- Closes the service opening at the back of a robot's skirt, through which a technician reaches fuses and power converters.
- The skirt is a thin plastic shell. Its outside runs straight from a 392 mm circle, 328 mm above the floor, to an oval 330 mm wide and 286 mm deep at 571 mm.
- The opening is 170 mm wide and 160 mm long, with 3.5 mm corners, centred on the back at 442 mm.
- Bosses behind the shell take 2.9 mm tapping screws, 95 mm to each side of the middle and 65 mm above and below it.
- No load but knocks from knees and cleaning; no seal needed.
- The public sees it: white, with no sharp corners.
- 20 a year.

The skirt changes from a circle to an oval as it rises, so its back curves differently at every height. A door that lies close must copy that surface. Printed in PA12 it does so with no tool, which suits 20 a year.

The door lies on the outside of the skirt, and so hides the routed edge and needs no rebate in a thin shell. Its inner face stands 0.08 mm off the skirt, and the wall is 2.4 mm.

It overlaps by 19 mm at the sides, where the screws are, which leaves 9 mm from each screw to the door's edge. Above and below, 10 mm is enough to cover the gap. The outer corners are rounded to 10 mm. The outer edge stands 2.4 mm proud of the skirt, where knees and cleaning cloths meet it. Left square it would be sharp all round, so it is rounded to 1 mm.

The four screw holes are 4 mm for 2.9 mm screws, and take up the scatter of glued bosses. It is filled and painted to match the skirt.

The model, in build123d:

```python
"""Lower skirt door."""

import math
from build123d import *

SHELL_WALL = 3.2  # of the skirts
LAP_PLAY = 0.6
TRIM_PLAY = 0.1
LAP_STEP = SHELL_WALL + LAP_PLAY
SKIRT_Z = 328
SCREWED_LAP = 18
BONDED_LAP = 15
RING_GLUE_LINE = 0.25
SKIRT_SEAM_Z = 571
WAIST_Z = 894
SKIRT_FOOT = (SKIRT_Z, 196, -196, 196, 2)
SKIRT_SEAM = (SKIRT_SEAM_Z, 165, -143, 143, 2.2)
SKIRT_TOP = (WAIST_Z, 120, -88, 88, 2.6)
HATCH_T = 2.5
DOORS = {"Lower skirt": (170, 160, 442), "Upper skirt": (130, 150, 687)}  # width, length and height of the middle
DOOR_LAP, DOOR_SCREW_OUT, DOOR_SCREW_IN = (19, 10), 10, 15
DOOR_EDGE_R = 1  # of the outer edge, which knees and cloths meet
ROUTER_R = 3.5  # corners of routed openings
CLEAR = {2: 2.4, 2.2: 2.6, 2.9: 3.4, 3: 3.4, 3.5: 4, 4: 4.5, 5: 5.5, 6: 6.6, 8: 9}
CUT = Mode.SUBTRACT
X = Vector(1, 0, 0)
Z = Vector(0, 0, 1)


def rod(start, way, d, length):
    return Solid.make_cylinder(d / 2, length, Plane(Vector(start), z_dir=way))


def outline(points, radii=None):
    """A face on the XY plane through the points; radii rounds the corners with those numbers."""
    face = Face(Wire.make_polygon([(*p, 0) for p in points]))
    for k, r in (radii or {}).items():
        face = face.fillet_2d(r, [face.vertices().sort_by_distance((*points[k], 0))[0]])
    return face if face.normal_at().Z > 0 else -face


def grid(across, along):
    return [(i * across / 2, j * along / 2) for i in (1, -1) for j in (1, -1)]


def inset(row, by, dz=0):
    z, a, front, back, n = row
    return z + dz, a - by, front + by, back - by, n


def spot(row, angle):
    """The point of a section at this angle from the front toward +x."""
    z, a, front, back, n = row
    s, c = math.sin(math.radians(angle)), math.cos(math.radians(angle))
    r = (abs(s) ** n + abs(c) ** n) ** (-1 / n)
    return Vector(a * r * s, (front + back) / 2 - (back - front) / 2 * r * c, z)


def loop(points):
    return Wire([Edge.make_spline(points, periodic=True, parameters=list(range(len(points) + 1)))])


def section(row, x=0):
    return loop([spot(row, 130 + 10 * k) + X * x for k in range(36)])


def skirt_row(z):
    low, high = (SKIRT_FOOT, SKIRT_SEAM) if z < SKIRT_SEAM_Z else (SKIRT_SEAM, SKIRT_TOP)
    return tuple(a + (b - a) * (z - low[0]) / (high[0] - low[0]) for a, b in zip(low, high))


def skirt_place(z, angle, by):
    """A place on the skirt, set in by so much, with its z axis square to the wall."""
    low, high = (inset(row, by) for row in ((SKIRT_FOOT, SKIRT_SEAM) if z < SKIRT_SEAM_Z else (SKIRT_SEAM, SKIRT_TOP)))
    at = lambda dz, da: spot(low, angle + da) + (spot(high, angle + da) - spot(low, angle + da)) * ((z + dz - low[0]) / (high[0] - low[0]))
    along = at(0, 0.5) - at(0, -0.5)
    return Location(Plane(at(0, 0), x_dir=along, z_dir=along.cross(at(1, 0) - at(-1, 0))))


def skirt_back(x, z):
    """The place on the back of the skirt that lies at this x and height."""
    _, a, _, _, n = skirt_row(z)
    return skirt_place(z, 180 - math.degrees(math.atan2(x / a, (1 - abs(x / a) ** n) ** (1 / n))), 0)


DOOR_SCREWS = {name: [skirt_back(x, z + dz) for x, dz in grid(width + 2 * DOOR_SCREW_OUT, length - 2 * DOOR_SCREW_IN)] for name, (width, length, z) in DOORS.items()}


def joint_ring_rows(seam):
    """Bonded inside a skirt's upper edge, and clear of the shell that stands on that edge."""
    return [inset(skirt_row(seam + dz), by) for dz, by in ((-BONDED_LAP, SHELL_WALL + RING_GLUE_LINE), (0, SHELL_WALL + RING_GLUE_LINE), (SCREWED_LAP, LAP_STEP + 0.2))]


CONES = {"Lower skirt": [skirt_row(SKIRT_Z + TRIM_PLAY), skirt_row(SKIRT_SEAM_Z - TRIM_PLAY)],
         "Upper skirt": [skirt_row(SKIRT_SEAM_Z + TRIM_PLAY), skirt_row(WAIST_Z - TRIM_PLAY)],
         "Skirt joint ring": joint_ring_rows(SKIRT_SEAM_Z), "Waist joint ring": joint_ring_rows(WAIST_Z)}


def doorway(name, lap=(0, 0), r=ROUTER_R):
    """A prism through the back of a skirt, square to its wall."""
    width, length, z = DOORS[name]
    x, y = width / 2 + lap[0], length / 2 + lap[1]
    face = outline([(-x, -y), (x, -y), (x, y), (-x, y)], dict.fromkeys(range(4), r))
    return skirt_back(0, z) * Solid.extrude(Pos(0, 0, 6) * face, -Z * 55)


def skirt_body(name, grow):
    """All that lies within a skirt's outside, grown by so much."""
    return Solid.make_loft([section(inset(row, -grow)) for row in CONES[name]], True)


name = "Lower skirt"

with BuildPart() as door:
    add(doorway(name, DOOR_LAP, 10))
    add(skirt_body(name, HATCH_T), mode=Mode.INTERSECT)
    add(skirt_body(name, 0.08), mode=CUT)
    outside = skirt_back(0, DOORS[name][2]) * Pos(0, 0, 6)  # the outer face is the nearest to this place
    fillet(door.faces().sort_by_distance(outside.position)[0].edges(), DOOR_EDGE_R)
    add([place * rod((0, 0, -1), Z, CLEAR[3.5], HATCH_T + 3) for place in DOOR_SCREWS[name]], mode=CUT)

result = door.part
```
